Four developer valves hang on the rear wall of a spin coater, and whatever leaks from them or their fittings must be caught and drained through an R1/8 fitting that points down. Measured from the wall and from the catcher's underside at the wall, valves and fittings spread from 92 mm left to 99 mm right of its middle and up to 63 mm out, and their lowest points hang at 25 mm; M4 threads in the wall lie 45 mm to either side at 18 mm height. A torn diaphragm can drop 0.6 L/min of 2.38% TMAH while its valve is open, and 150 catchers are wanted per year.

The pan has to reach past everything above it, so its well is 206 mm long and extends from 5 to 73 mm off the wall. The front and side walls are 12 mm high, which leaves 13 mm under the valves. The well is 9 mm deep and holds about 125 mL, some 12 s of the worst leak even with the drain blocked.

I mill it from polypropylene plate. Developer doesn't attack PP, and 150 a year wouldn't pay for a mould. The corners of the well have a 9 mm radius, so a large cutter clears it quickly.

The back is 5 mm thick and rises to 24 mm, to carry two M4 screws above the liquid. Floor and walls are 3 mm, too thin for a pipe thread. A rib 22 mm wide and 6 mm high under the outer edge makes 9 mm there for the G1/8 drain.

CAD program (build123d, mm):

```python
"""Drip pan. Catches what weeps from the valves and their fittings, and drains it to the waste. Its back lies on y = 0."""

from build123d import *

CLEAR = {2.5: 2.9, 3: 3.4, 4: 4.5, 5: 5.5, 6: 6.6, 8: 8.4}
PIPE_D = 9.73
PAN = (212, 76, 12)
PAN_WALL = 3
PAN_BACK = (5, 24)
PAN_SCREWS = [(-45, 18), (45, 18)]
PAN_RIB, PAN_DRAIN = (22, 6), (-28, 64)  # a rib under the outer edge takes the drain's thread: wide, high
CUT = Mode.SUBTRACT
TO_Y = Rot(-90, 0, 0)


def pan_well():
    long, deep, _ = PAN
    with BuildSketch() as well:
        with Locations((0, PAN_BACK[0])):
            RectangleRounded(long - 2 * PAN_WALL, deep - PAN_BACK[0] - PAN_WALL, 9, align=(Align.CENTER, Align.MIN))
    return well.sketch


with BuildPart() as pan:
    Box(*PAN, align=(Align.CENTER, Align.MIN, Align.MIN))
    Box(PAN[0], *PAN_BACK, align=(Align.CENTER, Align.MIN, Align.MIN))
    with Locations((0, PAN[1])):
        Box(PAN[0], *PAN_RIB, align=(Align.CENTER, Align.MAX, Align.MAX))
    extrude(Plane.XY.offset(PAN_WALL) * pan_well(), PAN[2], mode=CUT)
    with Locations(*[Pos(x, 0, z) * TO_Y for x, z in PAN_SCREWS]):
        Hole(CLEAR[4] / 2)
    with Locations(PAN_DRAIN):
        Hole(PIPE_D / 2)  # G1/8

result = pan.part
```
